Four steel posts carry the load tub of a fruit-carrying robot, and each needs a base that bolts to the frame; 200 a year. The datum is the post's centre. The post is a 25 mm square tube with a 1.5 mm wall, welded on and closed at its top. Below lies a 30 mm wide frame rail under a 1.5 mm deck, with one M8 threaded insert on the rail's centreline, 32 mm from the datum. The bolt has an 18 mm flange and a 13 mm hexagon. Each post brings 270 N down, and the hardest braking adds 24 N m along the rail. The assembly is powder coated after welding and stands out in the rain.

Braking sets the thickness. The single bolt lies to one side of the post, so at worst the plate carries the whole 24 N m in bending at the post's face. At 36 mm wide and 5 mm thick that is 160 N/mm², against a yield of 235. A 4 mm plate would reach 250 and bend.

It is a flat laser-cut piece of S235, which welds to the post. The plate is 64 mm long, from 18 mm on one side of the post's centre to 46 mm on the bolt's side. The bolt's flange stays 10.5 mm clear of the post, which leaves room for the weld and a socket.

The bolt hole is 10 mm, so the four feet of a welded cradle can find their threads. A 6 mm hole under the post lets air out in the coating oven.

CAD program (OpenSCAD, mm):

```openscad
// Cradle foot.

$fn = 96;

CRADLE_BOLT = 32;
FOOT_WIDE = 36;
FOOT_HOLE = 10;
PLATE_T = 5;
eps = 0.01;

module disc(d, z0, z1) {
    translate([0, 0, z0])
        cylinder(d = d, h = z1 - z0);
}

module rounded(w, l, r) {
    offset(r = r)
        square([w - 2 * r, l - 2 * r], center = true);
}

difference() {
    translate([0, CRADLE_BOLT / 2 - 2, 0])
        linear_extrude(PLATE_T)
            rounded(FOOT_WIDE, CRADLE_BOLT + 32, 5);
    translate([0, CRADLE_BOLT, 0])
        disc(FOOT_HOLE, -eps, PLATE_T + eps);
    disc(6, -eps, PLATE_T + eps);  // vents and drains the post
}
```
